- Fixed pin on which an open idler gear turns, on the side of a toy rover. Each rover has four, so 200,000 a year.
- Datum: outer face of the chassis wall, z = 0, outward positive (mm).
- Wall: ABS, 4 thick, with a 4.0 hole, whose mouth widens to 4.3 over the outer 0.3. The pin is pushed in from outside, by hand.
- Behind the wall a fork, 1.2 thick and centred at z −5, slides in from the side with a 2.7 gap and must lock the pin.
- Gear: bore 4.85 from z 0.3 to 4.1, then a recess 6.1 across, open to the outside. The pin must keep the gear on and let it turn.
- Load: 20 N from each of two meshes, adding to 40 N sideways, centred at z 4.0.

The worst point is where the pin leaves the hole's grip, at z −0.3: 40 N × 4.3 mm = 172 N mm on a 4.06 mm stem, or 172 / 6.57 = 26 MPa. ABS carries that, and a moulded pin has its steps ready-made. The mould parts through the axis, so the neck needs no slide.

From the inner end:

- a 3.8 mm tip, which finds the hole;
- a neck 2.4 mm thick and 2 mm long, where the fork drops in and stops the pin from coming out;
- a stem 0.06 mm over the hole, for a light press fit;
- a shoulder against the wall, which sets the depth;
- a running length 4.6 mm across, 0.25 mm under the gear's bore;
- a 5.8 mm head at z 4.3, which stands 0.2 mm clear of the gear's bore and sits in its recess.

The head has a slot 1.2 mm wide and 2.5 mm deep, which also splits the last 1 mm of the running length, down to z 3.3. If one half takes the whole load there, it bears 40 N × 0.7 mm = 28 N mm on a section modulus of 1.13 mm³, or 25 MPa, nearly as much as the stem.

The part in build123d (millimetres):

```python
"""Gear pin."""

from math import atan2, cos, tan
from build123d import *

GRIP = 0.06  # interference of a push fit in plastic
SIDE_Y = 42
GEAR_Y = 42.3
PIN_D, PIN_HEAD_D, PIN_SEAT = 4.6, 5.8, 3.8
PIN_STEM_D, PIN_TIP_D = 4, 3.8  # the tip leads, and the stem is pressed in up to its shoulder
PAD = 4  # wall thickness round pins and journals
NECK_DEPTH = 0.7
NECK_W = 2
NECK_COLLAR = 1.3


def rect(x0, x1, y0, y1, r=0):
    return [(x0, y0, r), (x1, y0, r), (x1, y1, r), (x0, y1, r)]


def contour(points, inset=0.0):
    """The closed line through (x, y) or (x, y, corner radius), moved inward by inset."""
    spots = [Vector(p[0], p[1]) for p in points]
    sense = 1 if sum(a.cross(b).Z for a, b in zip(spots, spots[1:] + spots[:1])) > 0 else -1
    corners = []
    for point, before, spot, after in zip(points, spots[-1:] + spots, spots, spots[1:] + spots[:1]):
        a, b = (spot - before).normalized(), (after - spot).normalized()
        turn = atan2(a.cross(b).Z, a.dot(b))
        tip = spot + Vector(-a.Y - b.Y, a.X + b.X) * (sense * inset / (1 + a.dot(b)))
        if len(point) > 2 and point[2]:
            r = max(point[2] - inset * sense * (1 if turn > 0 else -1), 0.2)
            leg = r * tan(abs(turn) / 2)
            corners.append((tip - a * leg, tip + (b - a).normalized() * (r / cos(turn / 2) - r), tip + b * leg))
        else:
            corners.append((tip,))
    edges = []
    for corner, following in zip(corners, corners[1:] + corners[:1]):
        if len(corner) == 3:
            edges.append(Edge.make_three_point_arc(*corner))
        edges.append(Edge.make_line(corner[-1], following[0]))
    return Wire(edges)


def straight(points, z0, z1):
    return Solid.extrude(Face(Pos(0, 0, z0) * contour(points)), (0, 0, z1 - z0))


def turned(points, arc=360, start=0):
    """A section (r, z) revolved about z."""
    return Solid.revolve(Face(Rot(0, 0, start) * Rot(90, 0, 0) * contour(points)), arc, Axis.Z)


PIN_HEAD_AT = GEAR_Y - SIDE_Y + PIN_SEAT + 0.2


def necked_end(d, wall):
    """The section of a pin or journal, from its tip to the inner face of the wall, whose outer face is at z = wall."""
    r, neck, inside = d / 2, d / 2 - NECK_DEPTH, wall - PAD
    tip = inside - NECK_W - NECK_COLLAR
    return [(0, tip), (r - 0.3, tip), (r, tip + 0.3), (r, inside - NECK_W), (neck, inside - NECK_W), (neck, inside), (r, inside)]


head, stem = PIN_HEAD_AT, (PIN_STEM_D + GRIP) / 2
with BuildPart() as pin:
    add(turned([*necked_end(PIN_TIP_D, 0), (stem, 0.5 - PAD), (stem, 0), (PIN_D / 2, 0), (PIN_D / 2, head),
                (PIN_HEAD_D / 2, head), (PIN_HEAD_D / 2, head + 0.9), (PIN_HEAD_D / 2 - 0.6, head + 1.5), (0, head + 1.5)]))
    add(straight(rect(-0.6, 0.6, -3, 3), head - 1, head + 2), mode=Mode.SUBTRACT)

result = pin.part
```
